- Job: clamp a robot's wheel hub onto its axle and cover the hub's open middle.
- Datum: the outer face of the hub's web, stations outward in mm.
- The axle comes through an 11 mm hexagon hole in that web. It has an M8 x 1 thread from 1 to 9.
- Round the web is a pocket 26 across, up to 3.3.
- A lobed clamping ring surrounds it, with its outer face at 5.8 and a 41 mm opening. The cap must not press on it.
- Wheel screws end below that face on a 46 mm circle; keep mud off them.
- Soft fins stand round the cap to 31.5; free room inside them is 60 across.
- A hard landing may pull the 0.4 kg wheel outward with about 1.7 kN.
- The user removes it with a pin spanner, in mud and rain.
- 200 a year.

One piece can be both nut and cover if the clamping is left to its centre. A 14 mm boss reaches 6 mm in and presses on the web. The flange then stands 0.2 mm clear of the clamping ring, so all the tightening goes into the hub.

The M8 x 1 thread is 10.5 mm deep, more than the axle's end needs, so it can't bottom. With about 7 mm engaged, 1.7 kN is a light load even for 6061, which turns quickly from bar. Landings could still shake the cap loose, so it goes on with medium-strength thread locker, renewed each time. The locker won't set on wet or muddy threads: after a change outdoors, both threads must be cleaned and dried, and fresh locker left a day to cure, before the robot jumps again.

The screw ends reach out to 49 mm across, so a 48 mm flange would leave their outer 0.5 mm bare. This one is 52 mm across, which covers them and leaves 4 mm to the fins all round. Six 3 mm holes on a 43 mm circle take the pin spanner, far enough out for a good grip. They can come to stand over the screw ends, and right through they would let mud in, so they stop 2 mm deep, with about 1 mm left under the drill's point. The 38 mm crown ends at 14 mm, deep inside the fins, which meet the ground first.

Behind the crown I hollow out a ring 6.6 mm deep, to save weight at the wheel. The flange keeps its full 3.5 mm: thinning it to 1.5 mm behind the pin holes would save another 3 g, but they would break through. The centre is closed against mud too. Trapped air would drive locker off the axle's thread, so it goes into the cap's.

The only way in is the 0.2 mm gap over the clamping ring, which holds back mud but not water.

CAD program (build123d, mm):

```python
"""Hub cap."""

from collections import namedtuple
from math import cos, hypot, radians, sin, tan
from build123d import *

EDGE = 0.3                     # lead-in and edge break
Y_BOSS = 194.5
Y_CAP, Y_CROWN, Y_CAP_END = 200.5, 204, 208.5
COARSE = {2: 0.4, 2.5: 0.45, 3: 0.5, 4: 0.7, 5: 0.8}
POINT = 140                                            # angle of the drills' points
UP, DOWN = (0, 0, 1), (0, 0, -1)
Drilled = namedtuple("Drilled", "name at along d depth flat fit sink tap pitch thread", defaults=(False, False, 0, 0, 0, 0))


def tapped(name, at, along, size, thread, pitch=None, depth=None, flat=False):
    """A hole with `thread` mm of thread; the core hole runs two pitches deeper, unless `depth` is given."""
    pitch = pitch or COARSE[size]
    return Drilled(name, at, along, round((size - pitch) * 20) / 20, depth or round(thread + 2 * pitch, 1), flat, False, 0, size, pitch, thread)


def section(points, plane=Plane.XZ):
    """A half section from (diameter, height) points, to be revolved."""
    points = [(d / 2, z) for d, z in points]
    with BuildSketch(plane) as half:
        Polygon(*[p for k, p in enumerate(points) if hypot(p[0] - points[k - 1][0], p[1] - points[k - 1][1]) > 1e-6], align=None)
    return half.sketch


def contour(base, *steps, bore=False):
    """(diameter, height) points of a stepped outline that starts at station `base`. A step is (diameter, end station[, chamfer]);
    a pair of diameters is a taper. Proud corners are chamfered."""
    ends = [s[0] if isinstance(s[0], tuple) else (s[0], s[0]) for s in steps]
    way, points, z = (1 if bore else -1), [], 0
    for k, ((d0, d1), step) in enumerate(zip(ends, steps)):
        top, size = step[1] - base, step[2] if len(step) > 2 else EDGE
        first = min(size, max(0, way * (ends[k - 1][1] - d0) / 2)) if k else size
        last = min(size, max(0, way * (ends[k + 1][0] - d1) / 2)) if k + 1 < len(steps) else size
        points += [(d0 + 2 * way * first, z), (d0, z + first), (d1, top - last), (d1 + 2 * way * last, top)]
        z = top
    return [p for k, p in enumerate(points) if not k or hypot(p[0] - points[k - 1][0], p[1] - points[k - 1][1]) > 1e-6]


def turned(outside, bore=None):
    """The half section between an outline and a bore."""
    return section(outside + (bore[::-1] if bore else [(0, outside[-1][1]), (0, outside[0][1])]))


def band(inner, outer, z0, z1):
    """The half section of a plain ring."""
    return section([(inner, z0), (outer, z0), (outer, z1), (inner, z1)])


def drill(holes):
    """Cuts holes into the part that is being built."""
    tools = []
    for h in holes:
        mouth = h.tap or h.d
        wall = [(h.sink, 0), (mouth, (h.sink - mouth) / 2)] if h.sink else [(mouth, 0)]
        wall += [(h.tap, h.thread), (h.d, h.thread)] * bool(h.tap)
        tip = h.depth + (0 if h.flat else h.d / 2 / tan(radians(POINT / 2)))
        half = section([(0, 0), *wall, (h.d, h.depth), (0, tip)])
        tools.append(Plane(h.at, z_dir=h.along) * Solid.revolve(half.face(), 360, Axis.Z))
    for k in sorted({h.name for h in holes}):
        add([t for t, h in zip(tools, holes) if h.name == k], mode=Mode.SUBTRACT)


def polar(r, angle):
    return r * cos(radians(angle)), r * sin(radians(angle))


def circle_of(r, count, start=0):
    return [polar(r, start + 360 * k / count) for k in range(count)]


LOBES = 6
CAP_D, CROWN_D, CAP_PIN_CIRCLE, CAP_PIN_D, CAP_PIN_DEPTH = 52, 38, 21.5, 3, 2    # the pin holes are blind, to keep mud out
CAP_BOSS, CAP_RECESS, CAP_RECESS_DEPTH, AXLE_THREAD = 14, 35.5, 6.6, (8, 1)
CAP_OUT = contour(Y_BOSS, (CAP_BOSS, Y_CAP), (CAP_D, Y_CROWN, 0.6), (CROWN_D, Y_CAP_END, 1.2))
CAP_AXIAL = [tapped("axle thread", (0, 0, 0), UP, AXLE_THREAD[0], 10.5, AXLE_THREAD[1], 12.1, True)]
CAP_HOLES = [Drilled("pin spanner holes", (x, y, Y_CROWN - Y_BOSS), DOWN, CAP_PIN_D, CAP_PIN_DEPTH) for x, y in circle_of(CAP_PIN_CIRCLE, LOBES)]
holes = True

with BuildPart() as cap:
    revolve(turned(CAP_OUT), Axis.Z)
    revolve(band(CAP_BOSS + 0.5, CAP_RECESS, Y_CAP - Y_BOSS, Y_CAP - Y_BOSS + CAP_RECESS_DEPTH), Axis.Z, mode=Mode.SUBTRACT)
    drill((CAP_AXIAL + CAP_HOLES) * holes)

result = cap.part
```
